This pinion raises the arm of a palletizing robot by a rack. A person may be near the load, so it must not slip.

- Rack: module 5, straight teeth, 20° pressure angle, 50 mm wide, hardened.
- Gearbox shaft: 55 mm diameter, 82 mm long, with a round-ended key 16 mm wide and 74 mm long (58 mm of it straight) that stands 4 mm out.
- The shaft turns at 100 rpm and delivers 1,250 N m continuously.
- The arm with its load weighs 16.2 kN and must rise at 0.5 m/s or more.
- An emergency stop puts 2,250 N m on the shaft.
- The torque reverses; no play is allowed between shaft and pinion.
- The gearbox's distance from the rack will be set to suit the pinion.
- Greased by a felt, in a dusty hall.
- 12 a year.

Speed and force bracket the size. At 100 rpm, 0.5 m/s needs a pitch diameter of at least 96 mm. At 1,250 N m, 16.2 kN allows at most 154 mm. I choose 26 teeth, 130 mm: 0.68 m/s and about 19 kN.

The teeth are as wide as the rack, 50 mm. With a form factor of 0.35 the root stress is 16,200 / (50 × 5 × 0.35) = 185 MPa, and about 395 MPa in an emergency stop. The pinion is turned and hobbed from 16MnCr5, then case-hardened against wear, and the bore is ground afterwards.

A key alone would bear about 350 MPa in that stop and would work loose with reversals. So a hub, 75 mm in diameter and 33 mm long, takes a shrink disc that carries the torque by friction. The keyway stays as a back-up and leaves 5.7 mm of hub wall over its middle and 4.7 mm at its corners.

CAD program (CadQuery, mm):

```python
"""Lift pinion. A shrink disc on its hub carries the torque; the key backs it up."""

import math
import cadquery as cq

KEY = {24: (8, 7, 4), 28: (8, 7, 4), 32: (10, 8, 5), 38: (10, 8, 5), 40: (12, 8, 5), 55: (16, 10, 6)}  # DIN 6885: width, height, depth in the shaft
LEAD_IN = 1
MODULE, TEETH, BACKLASH, PRESSURE = 5, 26, 0.5, math.radians(20)
RACK = 50
LIFT_SHAFT_D = 55
LIFT_HUB = (75, 33)


def gear_outline(module, teeth, backlash):
    """Involute teeth with the root that a hob leaves; the first points along X."""
    pitch, root, tip = module * teeth / 2, module * (teeth / 2 - 1.25), module * (teeth / 2 + 1)
    base, half_gap = pitch * math.cos(PRESSURE), math.pi * module / 4 + backlash / 2
    nose, depth = 0.2 * module, 1.05 * module  # radius of the hob's corners, and their centres under the pitch line
    corner, reach = half_gap - depth * math.tan(PRESSURE) - nose / math.cos(PRESSURE), depth / math.tan(PRESSURE)

    def involute(r):
        angle = math.acos(base / r)
        return half_gap / pitch + math.tan(angle) - angle - math.tan(PRESSURE) + PRESSURE

    def polar(r, angle):
        return (r * math.cos(angle), r * math.sin(angle))

    def fillet(roll):
        scale = 1 + nose / math.hypot(depth, roll)
        x, y = pitch - depth * scale, roll * scale
        return math.hypot(x, y), (corner - roll) / pitch + math.atan(y / x)

    blend = [fillet(reach * k / 5) for k in range(6)]
    flank = [(r, involute(r)) for r in (blend[-1][0] + (tip - blend[-1][0]) * (k / 5) ** 1.5 for k in range(1, 6))]
    curve = blend + flank
    outline = cq.Workplane("XY").moveTo(*polar(curve[0][0], curve[0][1] - math.pi / teeth))
    for k in range(teeth):
        gap, next_gap = (2 * k - 1) * math.pi / teeth, (2 * k + 1) * math.pi / teeth
        up, down = [polar(r, gap + a) for r, a in curve], [polar(r, next_gap - a) for r, a in reversed(curve)]
        outline = (
            outline.spline(up[1:], includeCurrent=True)
            .threePointArc(polar(tip, (gap + next_gap) / 2), down[0])
            .spline(down[1:], includeCurrent=True)
            .threePointArc(polar(root, next_gap), polar(root, next_gap + curve[0][1]))
        )
    return outline.close()


def keyway_top(d):
    return d / 2 + KEY[d][1] - KEY[d][2] + 0.3


def make_gear(module, teeth, bore, width, backlash, hub_d, hub):
    length = width + hub
    boss = (
        cq.Workplane("XZ")
        .polyline([
            (0, width),
            (hub_d / 2 + 2, width),
            (hub_d / 2, width + 2),
            (hub_d / 2, length - 1),
            (hub_d / 2 - 1, length),
            (0, length),
        ])
        .close()
        .revolve(360, (0, 0), (0, 1))
    )
    keyway = cq.Workplane("XY").box(keyway_top(bore), KEY[bore][0], length, centered=(False, True, False))
    return (
        gear_outline(module, teeth, backlash)
        .extrude(width)
        .union(boss)
        .cut(cq.Workplane("XY").circle(bore / 2).extrude(length))
        .edges(cq.selectors.RadiusNthSelector(0))
        .chamfer(LEAD_IN)
        .cut(keyway)
    )


result = make_gear(MODULE, TEETH, LIFT_SHAFT_D, RACK, BACKLASH, *LIFT_HUB)
```
